Two carbon brushes take 200 A from a slowly turning copper ring. They need a guide that keeps them square to it.

1. Datum: ring axis x = z = 0, mounting face y = 0, in mm. The ring is 90 in diameter, from y 1.5 to 77.5.
2. Brushes: 24.8 x 24.8 in section with 6.5 corners, 27 long, each with a pigtail. They press on the ring from the -x side.
3. Behind each new brush goes a coil spring, 24.5 across and 30 long as fitted, pushing with 20 N.
4. A copper cover closes the outer end. Its pigtail holes are 32 apart along y, centred on y 33.5. Its two M8 screws stand at z ±21.
5. The mount offers M6 screws at x -80, z ±22, reaching 11 in.
6. The outer end stays within 110 of the axis.
7. 24 a year.

I mill the holder from a block of C360 brass. It cuts cleanly, so the pockets come out smooth enough for brushes to slide in, and it doesn't rust and jam them. The pigtails carry the current to the cover, so the brass only guides.

Two 25 mm square pockets with 6.5 mm corners run right through, 32 mm apart, which leaves a 7 mm wall between them. The block ends 2 mm short of the ring, so a brush is held almost to its running face. From there to the outer end is 53 mm: 23 mm of guided brush, then 30 mm for the spring.

Outside the pockets the block is 60 mm high, for the cover's M8 threads above and below. The M6 mounting threads enter from the back, clear of both pockets.

The part in CadQuery (millimetres):

```python
"""Brush holder. The ring's axis is x = z = 0, as in the brief; the mounting face, the brief's y = 0, lies here at y = 144.45."""

import math
import cadquery as cq

PITCH = {6: 1, 8: 1.25}
INCH = 25.4
T34 = 19.05
T316 = 4.76

WALL_Y = (100, 100 + T34)
INSULATOR_Y = (WALL_Y[1], WALL_Y[1] + INCH)
HOLDER_X, HOLDER_Y, HOLDER_Z = (-100, -47), (INSULATOR_Y[1], 212), (-30, 30)
BRUSH = 25
BRUSH_R = 6.5
BRUSH_Y = (162, 194)


def tap_drill(d):
    return round(d - PITCH[d] + 0.01, 1)


def threads(d, starts, depth):
    """Blind tapped holes: the thread, and the tap drill two pitches deeper."""
    thread = starts.circle(d / 2).extrude(depth)
    drill = starts.circle(tap_drill(d) / 2).extrude(depth + 2 * PITCH[d])
    return thread.union(drill)


def tap(d, length, grip, starts):
    """The blind tapped holes of a joint; grip is from under the head to the tapped piece."""
    return threads(d, starts, math.ceil(length - grip + 1.6 * PITCH[d]))


length_x = HOLDER_X[1] - HOLDER_X[0]
side = cq.Workplane("YZ", origin=(HOLDER_X[0], 0, 0))
mounting_face = cq.Workplane("ZX", origin=(0, HOLDER_Y[0], 0))

result = (
    side.center(sum(HOLDER_Y) / 2, sum(HOLDER_Z) / 2)
    .rect(HOLDER_Y[1] - HOLDER_Y[0], HOLDER_Z[1] - HOLDER_Z[0])
    .extrude(length_x)
)
for y in BRUSH_Y:
    brush = (
        cq.Workplane("YZ", origin=(HOLDER_X[0], y, 0))
        .rect(BRUSH, BRUSH)
        .extrude(length_x)
        .edges("|X")
        .fillet(BRUSH_R)
    )
    result = result.cut(brush)

# Holder screws
result = result.cut(tap(6, 25, 14, mounting_face.pushPoints([(-22, -80), (22, -80)])))

# Brush cap screws
cap_y = sum(BRUSH_Y) / 2
result = result.cut(tap(8, 16, T316, side.pushPoints([(cap_y, -21), (cap_y, 21)])))
```
